The rear housing of a servo motor joins the stator to the bearing holder and the encoder's ring. Distances run from the motor's mounting face; angles from the right-hand flat, seen from the rear.

1. Stator: octagon, 166 mm across flats, face at 82 mm; winding to 110 mm, 72 mm radius. On a 160 mm circle: four M5 x 110 bolts (22.5° and every 90°), tips at 21.5 mm; two 6 mm pins, 7.5 mm deep (157.5°, 337.5°).
2. The 99 mm rotor enters from the rear.
3. Holder: 105.94 mm pilot from 126 mm, 128 mm flange seated at 133 mm, four M5 screws 11 mm deep on 118 mm at 45°; 270 N radial.
4. Ring: face at 165 mm, 133.96 mm pilot from 161 mm, four M4 screws 9 mm deep on 142 mm at 0°.
5. Connector at 90°, 131 mm back: 44.5 mm foot, 82.4 mm off axis; four M3 screws 7 mm deep, 34.9 mm square; 38 mm O-ring; 24 mm grommet.
6. An M4 earth screw; leads to the rear.
7. Oil splashes; 5,000 yearly.

The piece is a deep box that must be open at both ends, so I put one web across its middle, from 127 to 132 mm. Each die half then draws one room, and A380 die casting suits the volume.

- The web's opening is bored to 106 mm: it lets the 99 mm rotor through and guides the holder with 0.06 mm of play.
- The bolt heads sit at 131.5 mm, which puts the tips of the 110 mm bolts at 21.5 mm.
- The ring's register is bored in four cast pads only. Between them the 154 mm room stays open for leads, and four curved windows let leads through the web.
- The connector's pad, lead hole and threads are milled from the side, so the die needs no slide. The M3 threads are blind, so no screw opens a way past the seals.
- The wall is 4.4 mm at the stator joint. Paint covers the outside, but not the seats and joints.

CAD program (CadQuery, mm):

```python
"""Rear bracket."""

import math
import cadquery as cq

STOCK = 0.8  # on faces that are machined
BORE_STOCK = 0.5
DRAFT = 1
PIN_DRAFT = 0.6
POCKET_DRAFT = 2
LEAD_IN = 0.5
CORNER_R = 3  # the octagon's long edges
BODY_AF = 166
REAR_AF = 166.8
BODY_DRAFT = 0.6
REAR_EDGE_R = 2.3
STACK_Z0 = 37
STACK = 45
STACK_Z1 = STACK_Z0 + STACK
REAR_Z = 165
CORNER_PCD = 160  # tie bolts and dowels
ROOM_AF = 158  # round the end turns
CORNER_BOSS = 10.6
TIE_ANGLES = [22.5, 112.5, 202.5, 292.5]  # M5 tie bolts
TIE_SEAT_Z = 131.5
TIE_SEAT_D = 9
TIE_CORE = 6.6
CORNER_CORE = 8  # pockets that keep the corner bosses hollow
DOWEL_ANGLES = [157.5, 337.5]
DOWEL_D = 6
DOWEL_DEPTH = 9
DOWEL_FLOOR = 6
WEB_Z0 = 127
WEB_Z1 = 132
REAR_ROOM_AF = 154
OPENING_D = 106  # the rotor goes in through it
WEB_WINDOW_R = 69.5
WEB_WINDOW_W = 7
WEB_WINDOW_ARC = 22
SCREW_BOSS = 8.8
SCREW_RIB_W = 4.4
SCREW_CORE = (5.2, 147)  # across, and how high it reaches
CARRIER_THREAD = 11
REGISTER_PAD = (13, 3.6)  # wide and thick, on the inner side of each screw boss; the rim ring's register is bored in them
EARTH_R = 61
EARTH_ANGLE = 115
EARTH_Z = 123
HOLDER_D = 128
HOLDER_SEAT_R = HOLDER_D / 2 + 0.5
HOLDER_Z0 = 133
HOLDER_PCD = 118
HOLDER_ANGLES = [45, 135, 225, 315]
HOLDER_BOSS_Z = 121
RIM_AF = 160
RING_PILOT_D = 134
RING_PILOT_Z = 161
CARRIER_PCD = 142
CARRIER_ANGLES = [0, 90, 180, 270]
SOCKET_Z = 131
SOCKET_SQUARE = 44.5
SOCKET_CORNER = 4
SOCKET_PITCH = 34.9
SOCKET_PAD = 82.4  # from the motor's axis
SOCKET_PAD_W = SOCKET_SQUARE + 0.5
SOCKET_THREAD_DEPTH = 8  # blind, so that no hole passes the seals
SOCKET_RIB_W = 6.4
SOCKET_RIB_Y = 70.5
SOCKET_WINDOW = 24
SOCKET_WINDOW_FLOOR = 64.8
PITCH = {3: 0.5, 4: 0.7, 5: 0.8, 6: 1}


def polar(r, angle):
    return (r * math.cos(math.radians(angle)), r * math.sin(math.radians(angle)))


def on_circle(diameter, angles):
    return [polar(diameter / 2, a) for a in angles]


def outline(points):
    """A face through points (x, y), or (x, y, radius) where the corner is rounded."""
    face = cq.Face.makeFromWires(cq.Wire.makePolygon([cq.Vector(p[0], p[1], 0) for p in points], close=True))
    for x, y, *radius in points:
        if radius and radius[0]:
            corner = min(face.Vertices(), key=lambda v: (v.Center() - cq.Vector(x, y, 0)).Length)
            face = face.fillet2D(radius[0], [corner])
    return face


def octagon_points(across, radius=CORNER_R):
    return [(*polar(across / 2 / math.cos(math.pi / 8), 22.5 + 45 * k), radius) for k in range(8)]


def square_points(side, radius):
    return [(x * side / 2, y * side / 2, radius) for x, y in ((1, 1), (-1, 1), (-1, -1), (1, -1))]


def drafted(face, z0, z1, angle=DRAFT, nose=0):
    """The face drawn from z0 to z1, narrowing by the draft angle; its far edge is rounded by nose."""
    body = cq.Workplane(obj=cq.Solid.extrudeLinear(face, cq.Vector(0, 0, abs(z1 - z0)), angle))
    if nose:
        body = body.faces(">Z").edges().fillet(nose)
    if z1 < z0:
        body = body.mirror("XY")
    return body.translate((0, 0, z0))


def boss(at, diameter, z0, z1, angle=POCKET_DRAFT, nose=0):
    """A drafted boss or core pin that has this diameter at z0."""
    circle = cq.Wire.makeCircle(diameter / 2, cq.Vector(*at, 0), cq.Vector(0, 0, 1))
    return drafted(cq.Face.makeFromWires(circle), z0, z1, angle, nose)


def turned(points):
    """The solid of a profile of (r, z) about z."""
    return cq.Workplane("XZ").polyline(points).close().revolve(360, (0, 0, 0), (0, 1, 0))


def turn(body, angle):
    return body.rotate((0, 0, 0), (0, 0, 1), angle)


def holes(places, diameter, z0, z1):
    return cq.Workplane("XY", origin=(0, 0, z0)).pushPoints(places).circle(diameter / 2).extrude(z1 - z0)


def tapped(plane, places, size, depth):
    """Blind threads from the plane, along its normal if depth is positive; the tap drill goes three pitches further."""
    drilled = depth + math.copysign(3 * PITCH[size], depth)
    threads = cq.Workplane(plane).pushPoints(places).circle(size / 2).extrude(depth)
    drills = cq.Workplane(plane).pushPoints(places).circle((size - PITCH[size]) / 2).extrude(drilled)
    return threads.union(drills)


def on_flats(vertices, across):
    """Those of the vertices that lie on an octagon's flats."""
    return [v for v in vertices if max(v.Center().dot(cq.Vector(*polar(1, 45 * k), 0)) for k in range(8)) > across / 2 - 0.01]


def corner_boss():
    """A boss round a corner hole on the x axis, flaring into the wall."""
    flare = math.radians(25)
    apex = CORNER_PCD / 2 - CORNER_BOSS / 2 / math.sin(flare)
    half = (BODY_AF / 2 + 10 - apex) * math.tan(flare)
    return outline([(apex, 0, CORNER_BOSS / 2), (BODY_AF / 2 + 10, -half), (BODY_AF / 2 + 10, half)])


def end_turn_room():
    """Outline of the room for the end turns: an octagon with bosses for the tie bolts and dowels."""
    bosses = [corner_boss().rotate(cq.Vector(0, 0, 0), cq.Vector(0, 0, 1), angle) for angle in TIE_ANGLES + DOWEL_ANGLES]
    room = outline(octagon_points(ROOM_AF, 0)).cut(*bosses).Faces()[0]
    return room.fillet2D(2.2, on_flats(room.Vertices(), ROOM_AF))


def web_window():
    """The core of a lead window on the x axis: a slot along an arc, narrowing downward through the web."""
    r, wide = WEB_WINDOW_R, WEB_WINDOW_W / 2
    narrow = wide - (WEB_Z1 - WEB_Z0) * math.tan(math.radians(POCKET_DRAFT))
    arc = (
        cq.Workplane("XZ")
        .polyline([(r - wide, WEB_Z1), (r + wide, WEB_Z1), (r + narrow, WEB_Z0), (r - narrow, WEB_Z0)])
        .close()
        .revolve(WEB_WINDOW_ARC, (0, 0, 0), (0, 1, 0))
    )
    end = (
        cq.Workplane("XZ")
        .polyline([(r, WEB_Z1), (r + wide, WEB_Z1), (r + narrow, WEB_Z0), (r, WEB_Z0)])
        .close()
        .revolve(180, (r, 0, 0), (r, 1, 0))
    )
    end = turn(end, WEB_WINDOW_ARC / 2)
    return turn(arc, -WEB_WINDOW_ARC / 2).union(end).union(end.mirror("XZ"))


def rear_bracket_casting():
    top_z, seat_z = REAR_Z + STOCK, HOLDER_Z0 + STOCK
    pad_r, (pad_w, pad_t) = RING_PILOT_D / 2 - STOCK - 0.5, REGISTER_PAD
    pad = outline([(r, side * pad_w / 2, 1.2) for r, side in ((pad_r, -1), (pad_r + pad_t, -1), (pad_r + pad_t, 1), (pad_r, 1))])
    rib = outline([(r, side * SCREW_RIB_W / 2) for r, side in ((CARRIER_PCD / 2, -1), (RIM_AF / 2, -1), (RIM_AF / 2, 1), (CARRIER_PCD / 2, 1))])

    casting = drafted(outline(octagon_points(REAR_AF)), STACK_Z1 - STOCK, REAR_Z - 0.2, BODY_DRAFT, nose=REAR_EDGE_R)
    casting = casting.union(drafted(outline(octagon_points(RIM_AF)), REAR_Z - 0.2, top_z, 5))
    # the two rooms, and the web between them with its seat, bosses and lead windows
    casting = casting.cut(drafted(end_turn_room(), STACK_Z1 - STOCK, WEB_Z0, nose=1.2))
    casting = casting.cut(drafted(outline(octagon_points(REAR_ROOM_AF, 2)), top_z, WEB_Z1, nose=1))
    casting = casting.union(boss((0, 0), HOLDER_D, WEB_Z1, seat_z, 5))
    for p in on_circle(CARRIER_PCD, CARRIER_ANGLES):
        casting = casting.union(boss(p, SCREW_BOSS, WEB_Z1 - 1, top_z, PIN_DRAFT))
    for angle in CARRIER_ANGLES:
        casting = casting.union(turn(drafted(rib, WEB_Z1 - 1, top_z), angle))
        casting = casting.union(turn(drafted(pad, WEB_Z1 - 1, top_z, PIN_DRAFT), angle))
    # ribs for the receptacle's screws, on both sides of the web
    for x, z in SOCKET_SCREWS:
        half, back = SOCKET_RIB_W / 2, BODY_AF / 2 - 2
        section = outline([(x - half, SOCKET_RIB_Y, half - 0.7), (x + half, SOCKET_RIB_Y, half - 0.7), (x + half, back), (x - half, back)])
        casting = casting.union(drafted(section, WEB_Z1 if z > 0 else WEB_Z0, SOCKET_Z + z + math.copysign(4, z), PIN_DRAFT, nose=1))
    for p in on_circle(HOLDER_PCD, HOLDER_ANGLES):
        casting = casting.union(boss(p, 11, WEB_Z0, HOLDER_BOSS_Z, 3, nose=1))
    casting = casting.union(boss(polar(EARTH_R, EARTH_ANGLE), 11, WEB_Z0, EARTH_Z, 3, nose=0.8))
    casting = casting.cut(boss((0, 0), OPENING_D - 2 * BORE_STOCK, seat_z, WEB_Z0))
    for angle in (45, 135, 225, 315):
        casting = casting.cut(turn(web_window(), angle))
    # cored corners
    for p in on_circle(CORNER_PCD, TIE_ANGLES):
        casting = casting.cut(boss(p, TIE_SEAT_D + 0.6, top_z, WEB_Z1, PIN_DRAFT))
        casting = casting.cut(boss(p, TIE_CORE, STACK_Z1 - STOCK, WEB_Z1, PIN_DRAFT))
    for p in on_circle(CORNER_PCD, DOWEL_ANGLES):
        casting = casting.cut(boss(p, CORNER_CORE + 0.6, top_z, STACK_Z1 + DOWEL_DEPTH + DOWEL_FLOOR, PIN_DRAFT))
        casting = casting.cut(boss(p, DOWEL_D - 1, STACK_Z1 - STOCK, STACK_Z1 + DOWEL_DEPTH))
    # cored bosses
    for p in on_circle(CARRIER_PCD, CARRIER_ANGLES):
        casting = casting.cut(boss(p, SCREW_CORE[0], WEB_Z0, SCREW_CORE[1], DRAFT))
    for p in on_circle(HOLDER_PCD, HOLDER_ANGLES):
        casting = casting.cut(boss(p, 3.8, seat_z, HOLDER_BOSS_Z, DRAFT))
    return casting.cut(boss(polar(EARTH_R, EARTH_ANGLE), 3, seat_z, EARTH_Z, DRAFT))


def socket_plane(y):
    """Square to the receptacle's axis, at this distance from the motor's."""
    return cq.Plane(origin=(0, y, SOCKET_Z), xDir=(1, 0, 0), normal=(0, 1, 0))


SOCKET_SCREWS = [p[:2] for p in square_points(SOCKET_PITCH, 0)]
OPENING = [(OPENING_D / 2 + LEAD_IN, HOLDER_Z0), (OPENING_D / 2, HOLDER_Z0 - LEAD_IN), (OPENING_D / 2, WEB_Z0 - 1)]
RING_REGISTER = [(RING_PILOT_D / 2 + LEAD_IN, REAR_Z), (RING_PILOT_D / 2, REAR_Z - LEAD_IN), (RING_PILOT_D / 2, RING_PILOT_Z - 0.5), (HOLDER_SEAT_R, RING_PILOT_Z - 0.5)]

# the casting, faced at both ends
faced = cq.Workplane("XY", origin=(0, 0, STACK_Z1)).rect(2 * BODY_AF, 2 * BODY_AF).extrude(REAR_Z - STACK_Z1)
bracket = rear_bracket_casting().intersect(faced)
# the holder's seat and opening, and the rim ring's register
bracket = bracket.cut(turned([(0, WEB_Z0 - 1), *OPENING[::-1], (HOLDER_SEAT_R, HOLDER_Z0), *RING_REGISTER[::-1], (0, REAR_Z)]))
bracket = (
    bracket.cut(holes(on_circle(CORNER_PCD, TIE_ANGLES), TIE_SEAT_D, TIE_SEAT_Z, REAR_Z))
    .cut(holes(on_circle(CORNER_PCD, DOWEL_ANGLES), DOWEL_D, STACK_Z1, STACK_Z1 + DOWEL_DEPTH))
    .cut(holes(on_circle(HOLDER_PCD, HOLDER_ANGLES), 5, HOLDER_BOSS_Z, HOLDER_Z0))
    .cut(holes([polar(EARTH_R, EARTH_ANGLE)], 4, EARTH_Z, HOLDER_Z0))
    .cut(tapped(cq.Plane(origin=(0, 0, REAR_Z), xDir=(1, 0, 0), normal=(0, 0, 1)), on_circle(CARRIER_PCD, CARRIER_ANGLES), 4, -CARRIER_THREAD))
)
# pad, window and screw holes for the connector block
socket_pad = cq.Workplane(socket_plane(SOCKET_PAD)).rect(SOCKET_PAD_W, SOCKET_PAD_W).extrude(2).edges("|Y").fillet(SOCKET_CORNER)
socket_window = cq.Workplane(socket_plane(SOCKET_WINDOW_FLOOR)).circle(SOCKET_WINDOW / 2).extrude(SOCKET_PAD - SOCKET_WINDOW_FLOOR)
bracket = (
    bracket.cut(socket_pad)
    .cut(socket_window)
    .cut(tapped(socket_plane(SOCKET_PAD), SOCKET_SCREWS, 3, -SOCKET_THREAD_DEPTH))
)

result = bracket
```
